- Upper edge of a guard's rear wall. The guard has no roof.
- Datum: the rail's end nearest the outfeed. It fits between two 40 mm corner connectors, 2,200 mm apart, each with one M8 screw on the rail's axis.
- Two uprights of 40 mm slotted profile end under it, centred at 335 and 583 mm, with M8 threads in their cores.
- From 0 to 315 mm a wire mesh, 8 mm thick over both layers, reaches 12.2 mm up into the rail. It is already in place when the rail goes on from above.
- From 603 mm to the far end nothing supports the rail.
- Load: a 200 N pull by hand anywhere.
- Make 12 a year.

This rail closes the wall above its mesh, so it must go on from above and be screwed from above. I use the guard's standard 40 x 40 mm slotted profile, sawn to 2,200 mm and anodised. Its lower slot, 8.2 mm wide, drops over the mesh's edge.

Both ends are tapped M8, 24 mm deep, for the corner connectors. Over each upright a 9 mm hole runs down through the rail, opened to 14 mm from the top for the screw's head. That leaves 26 mm under the head, and an M8 x 45 reaches 19 mm into the upright. The head ends 6 mm below the surface.

The free span of 1,597 mm decides whether 40 mm is enough. With 142,000 mm⁴ for this section, 200 N in the middle bends it by 200 × 1,597³ / (48 × 69,000 × 142,000) = 1.7 mm, at 11 MPa. A third upright isn't needed.

CAD program (build123d, mm):

```python
"""Rear top rail. It runs along z from the end nearest the outfeed, at z = 0; its top faces +y."""

from collections import namedtuple
from functools import cache
from build123d import *

DECK = 820  # top of the deck above the floor
GUARD_W, GUARD_L, TOP = 1100, 2280, 2170
ROTOR_D = 250
X, Y, Z = Vector(1, 0, 0), Vector(0, 1, 0), Vector(0, 0, 1)
CUT = Mode.SUBTRACT
BOTH = (-1, 1)
CLEAR = {3: 3.4, 4: 4.5, 5: 5.5, 6: 6.6, 8: 9, 10: 11, 12: 13.5, 16: 17.5}


def at(origin, z=Z, x=None):
    """The place whose z axis, and if it matters x axis, point as given."""
    return Location(Plane(origin, x_dir=x, z_dir=z))


def span(size):
    """From and to; a single number is a width about zero."""
    return sorted(size) if isinstance(size, tuple) else (-size / 2, size / 2)


def grid(xs, ys, zs):
    """Points at every combination; each of the three is a number or several."""
    xs, ys, zs = (v if isinstance(v, (tuple, list)) else (v,) for v in (xs, ys, zs))
    return [(x, y, z) for x in xs for y in ys for z in zs]


def pair(apart, middle=0):
    return (middle - apart / 2, middle + apart / 2)


def evenly(count, pitch):
    return [pitch * (k - (count - 1) / 2) for k in range(count)]


def rods(d, starts, way, length, mode=Mode.ADD):
    with Locations(*[at(start, way) for start in starts]):
        Cylinder(d / 2, length, align=(Align.CENTER, Align.CENTER, Align.MIN), mode=mode)


def drill(d, starts, way, depth):
    rods(d, starts, way, depth, CUT)


def prism(plane, sketch, along, mode=Mode.ADD):
    """Extrudes a sketch on Plane.XY, XZ or YZ between two values of the third coordinate."""
    start, end = span(along)
    way = Vector(*(abs(c) for c in plane.z_dir))
    extrude(Pos(way * start) * (plane * sketch), amount=end - start, dir=way, mode=mode)


CAP_HEAD = {3: 5.5, 4: 7, 5: 8.5, 6: 10, 8: 13, 10: 16, 12: 18, 16: 24}
SLOT_MOUTH, SLOT_LIP, SLOT_FLOOR, SLOT_ROOM, CORE = 8.2, 4.5, 12.25, 20, 6.8  # slot I8
PULL_SPAN = 108
P = 40  # profile grid
CORE_THREAD = 24  # depth of the M8 thread in a profile's core
GRIP = 26  # metal under the head of a bolt that passes through a profile
FRONT, REAR, NEAR, FAR = -P / 2, P / 2 - GUARD_W, P / 2, GUARD_L - P / 2  # middle planes of the walls
SILL, HEAD, WAIST = DECK + P, TOP - P, 1220  # top of the sills, underside of the top rails and of the end screens
POST_H, END_W = HEAD - SILL, GUARD_W - 2 * P
HINGE_POST_Y, REAR_POST_Y, SHORT_POST_Y, REAR_WAIST = 168, 623, 375, 1280
REAR_RAILS = (WAIST + P / 2, 1925)  # along the cabinet's back
HEADER_BOLTS = (HEAD - 100, HEAD - 60)
SIDELIGHT_W = HINGE_POST_Y - 1.5 * P
PORTAL_X, PORTAL_Z, PORTAL_REAR_Z = -585, 820, 850  # its rear post; lower ends of its posts
PORTAL_W, LOW_W = FRONT - PORTAL_X - P, PORTAL_X - REAR - P
SCREEN_H = HEAD - WAIST - 2 * P
TUNNEL_L, TUNNEL_H, TUNNEL_CROSS = 710, 300, 60
TUNNEL_FIXINGS, CAGE_FIXINGS = (911, 1120), (922, 1150)  # heights at which they are joined to the guard
CAGE_L = 400
CAGE_W = REAR_POST_Y - 1.5 * P
GAP = 5  # round the doors
DOOR_Z, DOOR_H = SILL + 2 * GAP, POST_H - 3 * GAP
LEAF_W = 485
NARROW_LEAF_W = GUARD_L - 2 * HINGE_POST_Y - P - 3 * LEAF_W - 5 * GAP
HANDLE_SPAN, HANDLE_Z, LOW_HANDLE_Z = 196, 1498, 1140
CAGE_DOOR_W, CAGE_DOOR_H = CAGE_W - 2 * GAP, CAGE_L - 4 * GAP
IO_Z = 1130
Member = namedtuple("Member", "length bolts cells tapped key_holes", defaults=((), (1, 1), 2, False))
KEY_HOLE_D, KEY_HOLE_END = 7, 30  # through the slots, near both ends
Bolt = namedtuple("Bolt", "z way across d", defaults=(0, 8))


def end_bolts(length):
    return [Bolt(P / 2, Y), Bolt(length - P / 2, Y)]


def handle_bolts(height):
    return [Bolt(z - DOOR_Z - P, X) for z in pair(HANDLE_SPAN, height)]


MEMBERS = {
    "Front sill": Member(GUARD_L, [Bolt(y, Y) for y in (NEAR, HINGE_POST_Y, GUARD_L - HINGE_POST_Y, FAR)], tapped=0),
    "Rear sill": Member(GUARD_L - 2 * P, [Bolt(REAR_POST_Y - P, Y)]),
    "End sill": Member(END_W, [Bolt(LOW_W + P / 2, Y)]),
    "Front top rail": Member(GUARD_L - 2 * P, [Bolt(y - P, -Y) for y in (HINGE_POST_Y, GUARD_L - HINGE_POST_Y)]),
    "Rear top rail": Member(GUARD_L - 2 * P, [Bolt(y - P, -Y) for y in (SHORT_POST_Y, REAR_POST_Y)]),
    "End top rail": Member(END_W, key_holes=True),
    "Front post": Member(POST_H, [Bolt(z - SILL, Y) for z in HEADER_BOLTS]),
    "Near corner post": Member(POST_H, [Bolt(WAIST - P / 2 - SILL, X), Bolt(REAR_WAIST - SILL, Y)]),
    "Far corner post": Member(POST_H, [Bolt(WAIST - P / 2 - SILL, X)] + [Bolt(z - SILL, -Y) for z in REAR_RAILS]),
    "Rear post": Member(POST_H, [Bolt(REAR_RAILS[0] - SILL, Y)] + [Bolt(z - SILL, -Y) for z in (REAR_WAIST, *HEADER_BOLTS)]
        + [Bolt(z - SILL, -X, 0, 6) for z in CAGE_FIXINGS]),
    "Front header": Member(SIDELIGHT_W, cells=(1, 3)),
    "Rear header": Member(REAR_POST_Y - SHORT_POST_Y - P, cells=(1, 3)),
    "Reject lintel": Member(CAGE_W, [Bolt(SHORT_POST_Y - P, Y)]),
    "Rear rail": Member(FAR - REAR_POST_Y - P),
    "Low rail": Member(LOW_W),
    "Outfeed post": Member(WAIST - SILL, [Bolt(WAIST - P / 2 - SILL, -X, -P / 2)], (1, 2), 1),
    "Infeed post": Member(WAIST - SILL, [Bolt(WAIST - P / 2 - SILL, -X)] + [Bolt(z - SILL, Y, 0, 6) for z in TUNNEL_FIXINGS], tapped=1),
    "Screen rail": Member(END_W, end_bolts(END_W), tapped=0),
    "Screen stile": Member(SCREEN_H, key_holes=True),
    "Sensor post": Member(TOP - IO_Z, [Bolt(z - IO_Z, -Y, 0, 6) for z in (WAIST + P / 2, HEAD + P / 2)], (1, 2), 0),
    "Portal front post": Member(WAIST + P - PORTAL_Z, [Bolt(WAIST + P / 2 - PORTAL_Z, -X, y) for y in pair(P)], (1, 2), 0),
    "Portal rear post": Member(WAIST + P - PORTAL_REAR_Z, [Bolt(WAIST + P / 2 - PORTAL_REAR_Z, X, y) for y in pair(P)] + [Bolt(z, Y, 0, 6)
        for z in (50, 290)], (1, 2), 0),
    "Portal beam": Member(PORTAL_W, cells=(2, 1)),
    "Tunnel top rail": Member(TUNNEL_L, [Bolt(z, -Y) for z in (P / 2, TUNNEL_L - P / 2)] + [Bolt(z, X) for z in (TUNNEL_CROSS, TUNNEL_L - TUNNEL_CROSS)],
        tapped=0),
    "Tunnel stile": Member(TUNNEL_H),
    "Tunnel cross rail": Member(PORTAL_W),
    "Cage rail": Member(CAGE_L, key_holes=True),
    "Cage cross rail": Member(CAGE_W),
    "Cage door rail": Member(CAGE_DOOR_W, end_bolts(CAGE_DOOR_W), tapped=0),
    "Cage handle stile": Member(CAGE_DOOR_H - 2 * P, [Bolt(z, X, 0, 6) for z in pair(PULL_SPAN, CAGE_DOOR_H / 2 - P)]),
    "Door rail": Member(LEAF_W, end_bolts(LEAF_W), tapped=0),
    "Narrow door rail": Member(NARROW_LEAF_W, end_bolts(NARROW_LEAF_W), tapped=0),
    "Door stile": Member(DOOR_H - 2 * P),
    "Handle stile": Member(DOOR_H - 2 * P, handle_bolts(HANDLE_Z)),
    "Low handle stile": Member(DOOR_H - 2 * P, handle_bolts(LOW_HANDLE_Z)),
}


def cores(cells):
    return [evenly(count, P) for count in cells]


@cache
def profile_section(cells):
    """Slots I8 all round, a core hole in each cell, and a void between cells."""
    xs, ys = cores(cells)
    half = [(SLOT_MOUTH / 2, 0), (SLOT_MOUTH / 2, SLOT_LIP), (SLOT_ROOM / 2, SLOT_LIP), (SLOT_ROOM / 2, 7.5), (SLOT_ROOM / 2 + 7.5 - SLOT_FLOOR, SLOT_FLOOR)]
    w, h = P * cells[0], P * cells[1]
    mouths = [Pos(x, s * h / 2) * Rot(Z=90 + 90 * s) for x in xs for s in BOTH] + [Pos(s * w / 2, y) * Rot(Z=90 * s) for y in ys for s in BOTH]
    voids = [Pos(x, y + P / 2) for x in xs for y in ys[:-1]] + [Pos(x + P / 2, y) * Rot(Z=90) for x in xs[:-1] for y in ys]
    with BuildSketch() as section:
        RectangleRounded(w, h, 2)
        with Locations(*mouths):
            Polygon(*half, *[(-u, v) for u, v in reversed(half)], align=None, mode=CUT)
        with Locations(*grid(xs, ys, 0)):
            Circle(CORE / 2, mode=CUT)
        if voids:
            with Locations(*voids):
                Rectangle(22, 13, mode=CUT)
    return section.sketch


def bolt_head(member, bolt):
    half, across = (P * member.cells[0] / 2, Y) if bolt.way.X else (P * member.cells[1] / 2, X)
    return bolt.way * (half - GRIP) + across * bolt.across + Z * bolt.z


LOADING_L = ROTOR_D + 35  # open belt before the tunnel's mouth, on which the rotors are set or arrive
TAIL_Y = 1745
HEAD_Y = GUARD_L + TUNNEL_L + LOADING_L
BED_L = HEAD_Y - TAIL_Y - 95
MEMBERS["Conveyor beam"] = Member(BED_L, cells=(3, 1), tapped=0)
ARM_POST_TOP = 2330
ARM_FOOT_T = 16
PIVOT_OUT, PIVOT_Z = 80, 2180
PIVOT_PLATE, PIVOT_T = (PIVOT_Z - 240, PIVOT_Z - 50), 20  # bolted through the post
PIVOT_SCREWS = grid(PIVOT_T - PIVOT_OUT, pair(P), pair(160, sum(PIVOT_PLATE) / 2))
MEMBERS["Arm post"] = Member(ARM_POST_TOP - DECK - ARM_FOOT_T, [Bolt(z - DECK - ARM_FOOT_T, X, y) for _, y, z in PIVOT_SCREWS], (2, 2))
name = "Rear top rail"

member = MEMBERS[name]
with BuildPart() as bar:
    prism(Plane.XY, profile_section(member.cells), (0, member.length))
    if member.tapped:
        drill(8, grid(*cores(member.cells), (0, member.length - CORE_THREAD)[:member.tapped]), Z, CORE_THREAD)
    if member.key_holes:
        drill(KEY_HOLE_D, grid(-P / 2, 0, (KEY_HOLE_END, member.length - KEY_HOLE_END)), X, P)
    for bolt in member.bolts:
        drill(CLEAR[bolt.d], [bolt_head(member, bolt)], bolt.way, GRIP)
        drill(CAP_HEAD[bolt.d] + 1, [bolt_head(member, bolt)], -bolt.way, 2 * P)

result = bar.part
```
